Two feed shafts end on the cow's side of a feeding machine. Cows lick and push there, and hay and neck ropes can wind round a turning shaft. Design a guard over both ends.

Origin: the main shaft's axis, on the outer face of the bearing plate. Left, seen from the machine's front, is negative.

- Main bearing: 100 mm across. Its shaft ends 30 mm out.
- Second shaft: at -105, 23 mm lower, in a flange 36 mm across. It ends 16 mm out.
- The plate reaches 50 mm up and down, and is 12 mm thick. The machine's wall lies behind it. On that wall lies a 1.5 mm sheet, from 54 mm below the axis down.
- M6 threads for the guard: at -140 and +65, level with the axis.
- Screw heads to keep clear of, 10 mm across: at -145, 40 below, at -105, 36 above, and at +62, 40 above and below.
- It comes off for greasing, and is brushed and washed down.

Yearly need: 50.

The guard is a shallow box, open towards the plate, folded from one piece of 1.5 mm 304 sheet. Stainless takes the licking and washing with no coating to chip.

Inside it measures 180 x 101 mm and stands 33 mm off the plate. That leaves 3 mm beyond the main shaft's end and 2.5 mm beside its bearing. One box over both shafts leaves no gap between them for hay.

The top and bottom sides run back past the plate's edges and stop 0.5 mm from the machine's wall. A tongue or rope therefore finds no slot there.

Left and right, an ear 22 mm wide lies on the plate with a 6.6 mm hole, so two screws release the guard. The ears are only 50 mm high, because the plate's own screw heads sit close above or below them.

Some gaps remain: 4 mm between the sides and the plate, above and below each ear, and just under 3 mm at the folded corners. They let wash water out and are too narrow for a tongue or neck rope, but a loose stalk of hay can get in. Clear out any hay at each greasing.

CAD program (CadQuery, mm):

```python
"""Bearing guard."""

import cadquery as cq

SIDES = (-1, 1)
CLEAR = {3: 3.4, 4: 4.5, 5: 5.5, 6: 6.6, 8: 9, 10: 11, 16: 17}
T = 1.5
BEND_R = 2
SETBACK = T + BEND_R
DEPTH = 220
MAIN_H = 140
PLATE_T = 12
GUARD_X, GUARD_H, GUARD_Y, GUARD_EAR = (-222.5, -42.5), 101, DEPTH + PLATE_T + 33, 22
GUARD_SCREWS = [(x + s * 12.5, MAIN_H) for x, s in zip(GUARD_X, SIDES)]


def make_bearing_guard():
    """Keeps tongues, hay and neck ropes off both shafts' rear ends.
    The main shaft's axis lies at x = -95, z = 0, and the bearing plate's outer face at y = 232; y runs out from the plate."""
    (left, right), foot, half = GUARD_X, DEPTH + PLATE_T, GUARD_H / 2

    # ears, side walls and front
    guard = (
        cq.Workplane("XY")
        .moveTo(left - GUARD_EAR, foot)
        .lineTo(left - SETBACK, foot)
        .tangentArcPoint((SETBACK, SETBACK))
        .lineTo(left, GUARD_Y - BEND_R)
        .tangentArcPoint((BEND_R, BEND_R))
        .lineTo(right - BEND_R, GUARD_Y)
        .tangentArcPoint((BEND_R, -BEND_R))
        .lineTo(right, foot + SETBACK)
        .tangentArcPoint((SETBACK, -SETBACK))
        .lineTo(right + GUARD_EAR, foot)
        .line(0, T)
        .lineTo(right + SETBACK, foot + T)
        .tangentArcPoint((-BEND_R, BEND_R))
        .lineTo(right + T, GUARD_Y - BEND_R)
        .tangentArcPoint((-SETBACK, SETBACK))
        .lineTo(left + BEND_R, GUARD_Y + T)
        .tangentArcPoint((-SETBACK, -SETBACK))
        .lineTo(left - T, foot + SETBACK)
        .tangentArcPoint((-BEND_R, -BEND_R))
        .lineTo(left - GUARD_EAR, foot + T)
        .close()
        .extrude(half - BEND_R, both=True)
    )

    # top and bottom flanges, bent back from the front
    flanges = (
        cq.Workplane("YZ")
        .workplane(offset=left + BEND_R)
        .moveTo(DEPTH + 0.5, half)
        .lineTo(GUARD_Y - BEND_R, half)
        .tangentArcPoint((BEND_R, -BEND_R))
        .lineTo(GUARD_Y, BEND_R - half)
        .tangentArcPoint((-BEND_R, -BEND_R))
        .lineTo(DEPTH + 0.5, -half)
        .line(0, -T)
        .lineTo(GUARD_Y - BEND_R, -half - T)
        .tangentArcPoint((SETBACK, SETBACK))
        .lineTo(GUARD_Y + T, half - BEND_R)
        .tangentArcPoint((-SETBACK, SETBACK))
        .lineTo(DEPTH + 0.5, half + T)
        .close()
        .extrude(right - left - 2 * BEND_R)
    )

    ears = cq.Workplane("XZ", origin=(0, foot, 0))
    notches = (
        ears.pushPoints([(x + s * GUARD_EAR / 2, k * (25 + half) / 2) for x, s in zip(GUARD_X, SIDES) for k in SIDES])
        .rect(GUARD_EAR + 2, half - 25)
        .extrude(SETBACK + 0.5, both=True)
    )  # round the plate's screws
    holes = ears.pushPoints([(x, 0) for x, _ in GUARD_SCREWS]).circle(CLEAR[6] / 2).extrude(2 * T, both=True)
    return guard.union(flanges).cut(notches).cut(holes)


result = make_bearing_guard()
```
